The left side of a sheet cabinet round a heated vacuum chamber. x runs right from the wall's outer face, y back from the cabinet's front, z up from the room floor.

- Fills the side from y 90, where the front surround ends and is butt welded to it, flush outside, to the back panel at y 878.8, and from z 101.5 to the roof at z 1299.
- Back panel screws: x 11, z 220 to 1180 in steps of 240.
- Floor upstand inside: screws at z 111, y 190, 460 and 730. Roof brackets inside: z 1255, y 165, 485 and 805. Roof and cover are earthed through their screws.
- Four heater strips, 108 wide, at y 16 to 755, z 290 to 1110, must come out sideways on site. Before them 90 mm is free for moving them back. The cover weighs 7 kg.
- The wall is lowered 25 mm in front of its place, then pushed back. A caster seat stands at x 12 to 112, y 768 to 868, up to z 111.5.
- At most 60 °C outside.
- 150 a year.

This wall carries little but a 7 kg cover, so 1.2 mm DC01 is enough. At 150 a year it is laser cut and folded, which needs no tool of its own, then welded to the front surround. Only then are the two powder coated, as the weld would burn the paint. Round the three holes for the roof's screws the outer face is masked, 10 mm wide, so that the 8 mm heads sit on bare steel and earth the roof.

Most of the sheet is an opening, 720 × 1040, through which the 820 mm strips pass upright. It starts 25 mm behind the front edge, which leaves room for a cover that laps by 18. The front strip lies mostly ahead of it and is first moved back. Ten pilot holes of 3.3 mm round the opening take the cover's screws.

The rear edge is folded in by 20 mm. This stiffens it and gives the back panel's five screws something to bite.

While the wall is lowered, that flange hangs at y 853, right above the caster seat, and would land on it. So it is cut away below z 200.

Six 5 mm holes pass the screws to floor and roof brackets.

The part in build123d (millimetres):

```python
"""Left wall."""

import math
from build123d import *

RIGHT, BACK, UP = Vector(1, 0, 0), Vector(0, 1, 0), Vector(0, 0, 1)
LEFT = -RIGHT
FRONT = -BACK
SIDES = (-1, 1)
T = 1.5  # sheets that carry
THIN = 1.2  # walls
COVER_T = 1
PILOT = 3.3
CLEAR = {4: 4.5, 4.2: 5, 5: 5.5, 6: 6.6, 8: 9}
WIDTH, DEPTH, HEIGHT = 1118, 880, 1200
FRONT_W = 948  # front surround and door
STEP = 90  # the front surround ends and this wall begins
Z0 = 100  # height of the casters
Z1, ZC, XC = Z0 + HEIGHT, Z0 + HEIGHT / 2, FRONT_W / 2
WALL_Z = (Z0 + T, Z1 - COVER_T)
REAR_Y = DEPTH - THIN  # face of the rear flanges
REAR_FLANGE = 20
SPLIT_X = FRONT_W + REAR_FLANGE  # seam between back panel and port panel
COLUMN_Y = (STEP + DEPTH) / 2
HOOD_SCREW_Y = (190, 460, 730)
HOOD_NOTCH_Z = 200  # below it the rear flange is cut away, to pass the caster seat
REAR_SCREW_Z = [ZC + 240 * k for k in range(-2, 3)]
BACK_SCREWS = [(x, z) for x in (11, SPLIT_X - 10) for z in REAR_SCREW_Z] + [(XC + s * 160, z) for s in SIDES for z in (Z0 + 11, Z1 - 11)]
PORT_PANEL_SCREWS = [(x, z) for x in (SPLIT_X + 10, WIDTH - 11) for z in REAR_SCREW_Z]
CLEAT_Z = 1255
CLEAT_Y = [COLUMN_Y + 320 * k for k in (-1, 0, 1)]
LAP, LAP_PITCH = 18, 370  # a hatch overlaps its opening; its screws stand no further apart than this
LEFT_OPENING, LEFT_OPENING_Y = (720, 1040), 475


def at(point, z=UP, x=None):
    """A place, by its origin and the ways of its z and x."""
    return Plane(point, x_dir=x, z_dir=z).location


def block(x, y, z, mode=Mode.ADD):
    """A box; each size is a pair of ends, or a width about zero."""
    ends = [sorted(s) if isinstance(s, tuple) else (-s / 2, s / 2) for s in (x, y, z)]
    with Locations(tuple(a for a, b in ends)):
        Box(*(b - a for a, b in ends), align=Align.MIN, mode=mode)


def rods(d, starts, way, length, mode=Mode.ADD):
    with Locations(*[at(p, way) for p in starts]):
        Cylinder(d / 2, length, align=(Align.CENTER, Align.CENTER, Align.MIN), mode=mode)


def holes(d, starts, way, depth):
    rods(d, starts, way, depth, Mode.SUBTRACT)


def outline(points):
    """A face from (x, y) or (x, y, corner radius) points."""
    with BuildSketch() as shape:
        Polygon(*[p[:2] for p in points], align=None)
        for x, y, radius in [p for p in points if len(p) == 3]:
            fillet(shape.vertices().sort_by_distance((x, y, 0))[0], radius)
    return shape.sketch


def prism(plane, face, span, mode=Mode.ADD):
    """Extrudes a face drawn in a main plane between two values of the third coordinate, or by a width about zero."""
    start, end = span if isinstance(span, tuple) else (-span / 2, span / 2)
    way = Vector(*map(abs, plane.z_dir))
    extrude(Pos(way * start) * (plane * face), end - start, dir=way, mode=mode)


def folded(points, t, radius=None):
    """The section of a folded sheet that lies to the left of the points; the inner radius is t unless given."""
    radius, path = radius or t, [Vector(p) for p in points]
    lefts = [(b - a).normalized().rotate(Axis.Z, 90) for a, b in zip(path, path[1:])]
    near, far = [], []
    for p, m, n in zip(path, lefts[:1] + lefts, lefts + lefts[-1:]):
        q, turn = p + (m + n) * (t / (1 + m.dot(n))), m.cross(n).Z
        bend = abs(turn) > 1e-6
        near.append((p.X, p.Y, radius + t * (turn > 0)) if bend else (p.X, p.Y))
        far.append((q.X, q.Y, radius + t * (turn < 0)) if bend else (q.X, q.Y))
    return outline(near + far[::-1])


def rear_pilots():
    holes(PILOT, [(x, DEPTH, z) for x, z in BACK_SCREWS + PORT_PANEL_SCREWS], FRONT, 4)


def lap_screws(opening):
    """Evenly spaced spots round an opening, in the middle of its hatch's lap."""
    w, h = (side + LAP for side in opening)
    across, up = (math.ceil(side / LAP_PITCH) for side in (w, h))
    return [(round(w * (i / across - 0.5)), round(h * (k / up - 0.5))) for i in range(across + 1) for k in range(up + 1) if i in (0, across) or k in (0, up)]


def hatch_outline(opening, lap=0):
    with BuildSketch() as shape:
        RectangleRounded(opening[0] + 2 * lap, opening[1] + 2 * lap, 5)
    return shape.sketch


def hatchway(place, face, spots):
    """An opening, and the pilot holes for its hatch."""
    extrude(place * face, 2 * T, both=True, mode=Mode.SUBTRACT)
    with Locations(*on([place], spots)):
        Cylinder(PILOT / 2, 4 * T, mode=Mode.SUBTRACT)


LEFT_LAP = lap_screws(LEFT_OPENING)


def on(frames, spots, z=0):
    """Each of the (x, y) spots on each of the frames, z above it."""
    return [frame * Pos(x, y, z) for frame in frames for x, y in spots]


LEFT_HATCH = at((0, LEFT_OPENING_Y, ZC), LEFT, FRONT)
WALL_SCREWS = [at((0, y, Z0 + 11), LEFT) for y in HOOD_SCREW_Y]

with BuildPart() as wall:
    prism(Plane.XY, folded([(REAR_FLANGE, REAR_Y), (0, REAR_Y), (0, STEP)], THIN), WALL_Z)
    block((0, REAR_FLANGE), (REAR_Y - 3 * THIN, DEPTH), (Z0, HOOD_NOTCH_Z), Mode.SUBTRACT)
    holes(CLEAR[4.2], [p.position for p in WALL_SCREWS] + [(0, y, CLEAT_Z) for y in CLEAT_Y], RIGHT, THIN)
    hatchway(LEFT_HATCH, hatch_outline(LEFT_OPENING), LEFT_LAP)
    rear_pilots()

result = wall.part
```
